A small servo and gearhead ride between two robot rods and need a housing that keeps rinse water out and steadies their upper end.

Zero is the centre of a fixed cross roller, 10 mm in diameter and 20 mm long, on the drive's axis. The housing must slide 2 mm each way on it, between faces 20.4 mm apart. Down the axis: motor, 40 mm square, 101 to 198 mm; gearhead, up to 62 mm across, to 266 mm; then a nose with a 76.94 mm spigot to its shoulder at 283 mm. The spigot carries an O-ring of 2 mm cord in a 73.8 mm groove, and four radial M4 threads at 277 mm, on the diagonals.

The motor's sockets face along the roller's axis, at 161 mm. A 50 × 56 mm cable plate goes there on a rubber gasket, its long side down the drive, with the gasket's seat 45 mm from the axis and M4 screws 36 × 42 mm apart. The rods leave 160 mm between them. Side load at the roller is about 55 N. 120 a year.

The housing is a thin can, a flat tongue and a side opening in one piece. Investment casting in A356 gives 3 mm walls and this shape with little machining; milling from solid would cut most of the block away. It is painted, with the mouth's bore, the slot, the tongue's flat sides and the threads masked: a coat of 0.06 mm would take up all the play of the spigot and the roller.

The can is 82 mm across at the nose and tapers past the motor, then closes into the tongue. Its inside widens or stays level toward the open end, so the core's tool can draw out.

The mouth is bored to 77 mm. That squeezes the 2 mm O-ring to 1.6 mm, and a flare to 79 mm leads it in. Four 4.5 mm holes take the nose's screws. The O-ring is pushed past these holes and can swell up to 0.4 mm into each; a sharp inner edge could cut it there, so these edges are rounded to a radius of 0.5 mm.

The tongue is 20 mm thick, with 0.2 mm on each side. Its 14 × 10.05 mm slot gives the roller 2 mm each way, so the tongue steadies the drive without fixing it lengthwise.

A raised pad carries the cable plate. Its cross-shaped window leaves metal at the corners for four M4 threads.

CAD program (CadQuery, mm):

```python
"""Wrist cover. z runs down the drive, with the cross roller's centre at z = 64 and its axis along y; the motor's sockets face -y."""

import math

import cadquery as cq


def corners(x, y):
    return [(a * x, b * y) for a, b in ((-1, -1), (1, -1), (1, 1), (-1, 1))]


PITCH = {3: 0.5, 4: 0.7, 5: 0.8, 6: 1, 8: 1.25, 10: 1.5, 12: 1.75, 16: 2}  # ISO coarse threads
SHANK_D = 20
TIE_AT = 64
WRIST_D = 82
WRIST_WALL = 3
NOSE_Z = 330
COVER_BORE, NOSE_STEP, NOSE_SCREW_Z = 77, 347, 341
NOSE_SCREW_EDGE_R = 0.5  # the O-ring is pushed past the inner edges of these holes
GEARHEAD_Z = 262
WRIST_MOTOR_Z = 165
WRIST_GLAND_Z = 225
GLAND_PAD_H = 4
GLAND_PLATE = (50, 56, 7)
GLAND_WINDOW = [(40, 30, 3), (24, 46, 3)]
GLAND_PLATE_HOLES = corners(18, 21)
TONGUE_R = 11
GUIDE_SLOT = (14, 10.05)
WRIST_CAN = [(30, TIE_AT + 45), (68, WRIST_MOTOR_Z - 15, -70), (WRIST_D, GEARHEAD_Z), (WRIST_D, NOSE_STEP)]
WRIST_ROOM = [(26, TIE_AT + 52), (62, WRIST_MOTOR_Z - 15, -67), *((d - 2 * WRIST_WALL, z) for d, z in WRIST_CAN[2:])]


def turned(points):
    """A round piece about z, from (diameter, z) corners with z rising; a third number is the radius of the arc that leads to that corner."""
    section = cq.Workplane("XZ").moveTo(0, points[0][1])
    for d, z, *radius in points:
        if radius:
            section = section.radiusArc((d / 2, z), radius[0])
        else:
            section = section.lineTo(d / 2, z)
    return section.lineTo(0, points[-1][1]).close().revolve(360, (0, 0, 0), (0, 1, 0))


def tap_drill(d):
    return round(d - PITCH[d] + 0.001, 1)


NOSE_SCREWS = (45, 135, 225, 315)


def wrist_gland():
    """The workplane on the gland's pad, facing -y."""
    return cq.Workplane("XZ", origin=(0, -WRIST_D / 2 - GLAND_PAD_H, WRIST_GLAND_Z))


def gland_block(width, height, radius):
    """A rounded block from the gland's pad into the can."""
    outline = cq.Sketch().rect(width, height).vertices().fillet(radius)
    return wrist_gland().placeSketch(outline).extrude(-WRIST_D / 4)


def gland_holes(d, depth):
    return wrist_gland().pushPoints(GLAND_PLATE_HOLES).circle(d / 2).extrude(-depth)


def wrist_cover_casting():
    """A can over the motor that narrows to a tongue for the cross roller, before machining."""
    tongue = (
        cq.Workplane("XZ")
        .moveTo(TONGUE_R, TIE_AT)
        .lineTo(17, TIE_AT + 62)
        .lineTo(-17, TIE_AT + 62)
        .lineTo(-TONGUE_R, TIE_AT)
        .threePointArc((0, TIE_AT - TONGUE_R), (TONGUE_R, TIE_AT))
        .close()
        .extrude(SHANK_D / 2, both=True)
    )
    cover = turned(WRIST_CAN).union(tongue).union(gland_block(*GLAND_PLATE))
    # A cross, which leaves an even rim and a boss for each screw.
    for arm in GLAND_WINDOW:
        cover = cover.cut(gland_block(*arm))
    return cover.cut(turned(WRIST_ROOM))


cover = wrist_cover_casting()
cover = cover.cut(turned([(COVER_BORE, NOSE_Z - 1), (COVER_BORE, NOSE_STEP - 1), (COVER_BORE + 2, NOSE_STEP)]))

# M4 threads, drilled three pitches deeper
cover = cover.cut(gland_holes(4, 8)).cut(gland_holes(tap_drill(4), 8 + 3 * PITCH[4]))

nose_screw = cq.Workplane("YZ", origin=(WRIST_D / 2, 0, NOSE_SCREW_Z)).circle(4.5 / 2).extrude(-2 * WRIST_WALL)
for angle in NOSE_SCREWS:
    cover = cover.cut(nose_screw.rotate((0, 0, 0), (0, 0, 1), angle))


def in_bore(edge):
    middle = edge.positionAt(0.5)
    return abs(edge.Center().z - NOSE_SCREW_Z) < 2.5 and math.hypot(middle.x, middle.y) < COVER_BORE / 2 + 0.1


cover = cover.edges().filter(in_bore).fillet(NOSE_SCREW_EDGE_R)  # only those in the bore

guide_slot = cq.Workplane("XZ").center(0, TIE_AT).slot2D(*GUIDE_SLOT, angle=90).extrude(SHANK_D, both=True)
result = cover.cut(guide_slot)
```
